A 400 kg gearmotor hangs from a crawler's final drive by this ring-shaped piece, which also passes on 5.9 kN m of peak torque. Distances are from the gearbox's face. That face has eight M16 threads and two 12 mm dowels on a 226 mm circle, a 120 mm shaft seal in the middle, and a bearing boss 7 mm high that begins 163 mm from the axis.

On the other side a 470 mm ring gear seats at 41 mm, with a 380 mm spigot that reaches back to 38 mm, and is held by twelve M16 bolts on a 425 mm circle. A planet carrier, 292 mm across, turns in oil from 29 mm on, and that oil must be filled and drained here. We make 60 a year, and our lathes stop at 300 mm.

The disc has to pass over the bearing boss, so it stands on a 290 mm neck, 13 mm high, and clears the boss by 6 mm. The floor ends at 27 mm, 2 mm short of the carrier. The eight screw heads are sunk 17 mm into it, out of the carrier's way. A 130 mm bore leaves the shaft seal free.

The torque passes by friction: 8 × 60 kN × 0.15 × 0.113 m = 8.1 kN m against 5.9. The dowels only place the part. One enters a round hole, the other a 16 mm slot in line with it, which takes up the error in their spacing.

The rim is 28 mm thick and threaded right through for the ring gear's bolts. Its pocket for the ring gear's spigot is 3.5 mm deep, with its floor at 37.5 mm. The spigot is 3 mm long, and in a pocket of just that depth it might bottom before the rim seats; here 0.5 mm stays free. Two M10 × 1 ports run in from the rim at floor level, one for the oil level and one for draining.

Ductile iron stands the jolts of a hanging motor. It is sand cast, then milled all over, since 470 mm is too large for the lathe.

The part in FreeCAD (millimetres):

```python
"""Output flange. z counts from the machine's middle plane, so the gearbox's face lies at z = 515; y points up."""

import math
import FreeCAD as App
import Part
from FreeCAD import Vector


class Holes:
    def __init__(self, at, along, d, depth, tap=0, sink=None, pitch=None):
        self.at, self.along, self.d, self.depth = at, along, d, depth
        self.tap, self.sink, self.pitch = tap, sink, pitch


UP, DOWN = Vector(0, 0, 1), Vector(0, 0, -1)
COARSE = {6: 1, 8: 1.25, 10: 1.5, 12: 1.75, 16: 2, 20: 2.5, 24: 3, 36: 4}


def circle(d, count, z, first=0):
    angles = [math.radians(first + 360 * k / count) for k in range(count)]
    return [Vector(d / 2 * math.cos(a), d / 2 * math.sin(a), z) for a in angles]


RING_START = 553
H7 = 0.02
CASE_FRONT = 515
FLANGE_SCREWS = 226
FLANGE_DOWELS = Holes(circle(FLANGE_SCREWS, 2, CASE_FRONT), UP, 12, 16)
DOWEL_SLOT = (16, 12 + H7)  # length and width
RING_D = 470
RING_FROM = 556
RING_PILOT = 380
RING_BOLTS = 425
FLANGE_NECK, FLANGE_FROM, FLANGE_RECESS, FLANGE_FLOOR, FLANGE_BORE = 290, 528, 345, 542, 130
FLANGE_HOLES = [Holes(circle(FLANGE_SCREWS, 8, FLANGE_FLOOR, 22.5), DOWN, 17.5, FLANGE_FLOOR - CASE_FRONT, sink=(26, 17)),
                Holes(circle(RING_BOLTS, 12, RING_FROM), DOWN, 16, RING_FROM - FLANGE_FROM, tap=RING_FROM - FLANGE_FROM)]
OIL_PORTS = [Vector(math.cos(math.radians(a)), math.sin(math.radians(a)), 0) for a in (165, 255)]  # to fill up to, and to drain
OIL_PORT_Z = FLANGE_FLOOR - 1
OIL_PORT_HOLES = [Holes([p * (RING_D / 2) + Vector(0, 0, OIL_PORT_Z)], p * -1, 10, (RING_D - FLANGE_RECESS) / 2 + 10, tap=11, pitch=1)
                  for p in OIL_PORTS]


def contour(steps, edge=1, bore=False):
    """The (r, z) corners of a turned surface, with each outside corner chamfered."""
    out = -1 if bore else 1
    radii, ends = [d / 2 for d, _ in steps[1:]], [steps[0]] + [z for _, z in steps[1:]]
    beside = [radii[0] - 9 * out] + radii + [radii[-1] - 9 * out]
    points = []
    for k, r in enumerate(radii):
        first, last = [edge if (r - other) * out > edge else 0 for other in (beside[k], beside[k + 2])]
        points += [(r - out * first, ends[k]), (r, ends[k] + first), (r, ends[k + 1] - last), (r - out * last, ends[k + 1])]
    return list(dict.fromkeys(points))


def half_section(outside, inside, edge=1):
    """What is revolved to give a turned piece."""
    corners = contour(outside, edge) + contour(inside, edge, True)[::-1]
    points = [Vector(r, 0, z) for r, z in corners]
    return Part.Face(Part.makePolygon(points + points[:1]))


def drill(shape, *patterns):
    for holes in patterns:
        core = holes.d - (holes.pitch or COARSE[holes.d]) if holes.tap else holes.d
        sizes = []
        if holes.depth > holes.tap:
            sizes.append((core, holes.depth))
        if holes.tap:
            sizes.append((holes.d, holes.tap))
        if holes.sink:
            sizes.append(holes.sink)
        for d, depth in sizes:
            shape = shape.cut([Part.makeCylinder(d / 2, depth, at, holes.along) for at in holes.at])
    return shape


def dowel_slot(dowels):
    length, width = DOWEL_SLOT
    x, y = (length - width) / 2, width / 2
    a, b, c, d, right, left = [dowels.at[1] + Vector(u, v, 0) for u, v in (
        (-x, -y), (x, -y), (x, y), (-x, y), (length / 2, 0), (-length / 2, 0))]
    return Part.Face(Part.Wire([
        Part.LineSegment(a, b).toShape(),
        Part.Arc(b, right, c).toShape(),
        Part.LineSegment(c, d).toShape(),
        Part.Arc(d, left, a).toShape(),
    ]))


def hole_and_slot(shape, dowels):
    """What goes over two dowels: a hole that places the piece, and a slot in line with it that clocks it."""
    shape = drill(shape, Holes(dowels.at[:1], dowels.along, dowels.d, dowels.depth))
    return shape.cut(dowel_slot(dowels).extrude(dowels.along * dowels.depth))


FLANGE = [CASE_FRONT, (FLANGE_NECK, FLANGE_FROM), (RING_D, RING_FROM)]
FLANGE_INSIDE = [CASE_FRONT, (FLANGE_BORE, FLANGE_FLOOR), (FLANGE_RECESS, RING_START - 0.5), (RING_PILOT, RING_FROM)]  # the ring gear's spigot ends 0.5 short of its pocket's floor

flange = half_section(FLANGE, FLANGE_INSIDE).revolve(Vector(0, 0, 0), Vector(0, 0, 1), 360)
flange = drill(flange, *FLANGE_HOLES, *OIL_PORT_HOLES)
flange = hole_and_slot(flange, FLANGE_DOWELS)
for port in OIL_PORT_HOLES:  # the drill's point runs out in the floor
    core = port.d - port.pitch
    flange = flange.cut(Part.makeCone(core / 2, 0, 0.3 * core, port.at[0] + port.along * port.depth, port.along))

result = flange.removeSplitter()
Part.show(result)
```
